Four corner legs carry the iron bed of a wafer grinding machine. One piece must suit every corner. We need 160 a year.

- Steel plates close both ends, 467.95 mm apart. The lower plate is 76.2 mm square.
- Sheet skins lie on the outer face and a mounting pan on the inner one, 76.2 mm apart.
- The skins take three M5 screws, 85.95, 245.95 and 365.95 mm above the lower end. They stand 13 mm from the face's centre line, toward the machine's middle.
- The pan takes two M6 screws on the centre line, at 115.95 and 335.95 mm.
- Rails 50.8 mm square meet the leg's sides at foot and head.
- Nobody can reach inside once the stand is built.
- The machine weighs 790 kg with water. On an uneven floor two legs may carry it all, with the load centred 40 and 50 mm off the leg's axis.

Two legs may share the whole weight, so each is checked for 790 x 9.81 / 2 = 3.9 kN. Square tube in S235, 76.2 mm with a 6.35 mm wall, has 1640 mm² at the screw holes. That gives 2.4 MPa in compression. The offset adds 3875 x 40 / 32,500 + 3875 x 50 / 35,500 = 10.2 MPa in bending there, so strength does not set the wall.

The threads use it instead. The tube is closed at both ends and takes no nuts, so the screws must hold in the wall itself. It gives M5 almost eight turns and M6 six.

The outer face has two rows of three M5 holes, 13 mm either side of the centre line. Each leg uses only one row. With one row there would be two kinds of leg; with two, one serves all corners, turned half round on the left.

Tube needs only sawing to length, drilling and tapping. Paint follows welding.

The part in OpenSCAD (millimetres):

```openscad
// Leg. Tapped for the skins on its outer face (+x) and for a mounting pan on its inner one; it suits any corner.
// Its origin is on the tube's axis at half its length, 233.975 mm above the lower end; z points up.

$fn = 96;
eps = 0.01;

HEAVY_T = 19.05;
SKIN_BOLT_Y = 222;
SKIN_BOLTS = [for (y = [-SKIN_BOLT_Y, SKIN_BOLT_Y], z = [270, 430, 550]) [y, z]];
TUBE = 76.2;
TUBE_WALL = 6.35;
TUBE_R = 1.5 * TUBE_WALL;
LEG_Y = 235;
FOOT_PLATE_Z = 165;
CORNER_T = 18;
PAN_BOLTS = [for (y = [-LEG_Y, LEG_Y], z = [300, 520]) [y, z]];
BED_Z0 = 670;
LEG_Z0 = FOOT_PLATE_Z + HEAVY_T;
LEG_Z1 = BED_Z0 - CORNER_T;
RIGHT = [1, 0, 0];
LEFT = [-1, 0, 0];

// Holes into a face that looks along out, which is RIGHT or LEFT.
module drill(d, depth, mouths, out) {
    for (mouth = mouths)
        translate(mouth)
            rotate([0, 90 * out[0], 0])
                translate([0, 0, -depth - eps])
                    cylinder(d = d, h = depth + 2 * eps);
}

module rounded_rectangle(w, h, r) {
    offset(r = r)
        square([w - 2 * r, h - 2 * r], center = true);
}

module box_tube(w, h, length) {
    linear_extrude(height = length, center = true)
        difference() {
            rounded_rectangle(w, h, TUBE_R);
            rounded_rectangle(w - 2 * TUBE_WALL, h - 2 * TUBE_WALL, TUBE_R - TUBE_WALL);
        }
}

mid = (LEG_Z0 + LEG_Z1) / 2;

module leg() {
    difference() {
        box_tube(TUBE, TUBE, LEG_Z1 - LEG_Z0);
        drill(5, TUBE_WALL, [for (b = SKIN_BOLTS) [TUBE / 2, sign(b[0]) * LEG_Y - b[0], b[1] - mid]], RIGHT);
        drill(6, TUBE_WALL, [for (b = PAN_BOLTS) if (b[0] > 0) [-TUBE / 2, 0, b[1] - mid]], LEFT);
    }
}

leg();
```
